This is the moving half of the main valve in a CO2 regulator. Distances are from the face of the plastic seat that it closes, on the cylinder side.

- The seat has a 1.5 mm bore. Closed, the part seals on the bore's edge.
- A diaphragm's button, 6.3 mm beyond the face, pushes it open by up to 0.8 mm. The way there is the seat's bore, then a 1.6 mm hole.
- At least 0.5 mm² stays free for gas through the seat.
- Behind the face, a 6.5 mm bore guides it from 0.5 to 7.9 mm. All the gas comes along this bore.
- A closing spring, 5.5 mm outside and 4.1 mm inside, rests 17.5 mm behind the face. It needs a fitted length of 10 mm, and must stay centred.
- Cylinder gas reaches 138 bar. With the spring, opening takes up to 40 N.
- 20,000 a year.

The gas has to pass a part that is also guided, so I turn it from 5 mm square brass bar. The corners are turned to 6.4 mm and run in the 6.5 mm bore. The flats leave about 8 mm² for gas, over ten times what the seat passes, with no milling.

A 90° cone closes on the bore's edge and centres itself there. It widens to 3.5 mm, so it can't enter the 1.5 mm bore.

The pin in front is 1.2 mm thick, which leaves 0.64 mm² round it in the seat. It reaches 6.3 mm to the button. At 40 N it carries 35 MPa, which brass bears easily.

The back shoulder lies 7.5 mm behind the seat's face, which gives the spring its 10 mm. A 3.9 mm spigot, 2.5 mm long, keeps the spring centred.

The part in OpenSCAD (millimetres):

```openscad
// Poppet. z = 0 where its 90 degree cone meets the seat; its four corners run in the 6.5 mm bore, and gas passes the flats.

$fn = 96;

BREAK = 0.3;
CHAMBER_Z = 20;
SEAT_Z = 18;
SEAT_BORE = 1.5;
PIN_D = 1.2;
RETAINER_HEAD = 3.5;
STROKE = 0.8;
CONE_D = 3.5;
POPPET_AF = 5;
POPPET_D = 6.4;
POPPET_L = 7.5;
POPPET_SPIGOT = [3.9, 2.5];
BUTTON_Z = CHAMBER_Z + RETAINER_HEAD + STROKE;

spigot_d = POPPET_SPIGOT[0];
spigot_l = POPPET_SPIGOT[1];
top = BUTTON_Z - SEAT_Z;
cone = (SEAT_BORE - CONE_D) / 2;

// A solid about Z from [diameter, z] corners, closed along the axis.
module turned(outline) {
    rotate_extrude()
        polygon([
            [0, outline[0][1]],
            for (c = outline) [c[0] / 2, c[1]],
            [0, outline[len(outline) - 1][1]]
        ]);
}

module poppet() {
    intersection() {
        turned([
            [spigot_d, -POPPET_L - spigot_l],
            [spigot_d, -POPPET_L],
            [POPPET_D, -POPPET_L],
            [POPPET_D, cone - BREAK],
            [POPPET_D - 2 * BREAK, cone],
            [CONE_D, cone],
            [PIN_D, (SEAT_BORE - PIN_D) / 2],
            [PIN_D, top]
        ]);
        cube([POPPET_AF, POPPET_AF, 4 * top], center = true);
    }
}

poppet();
```
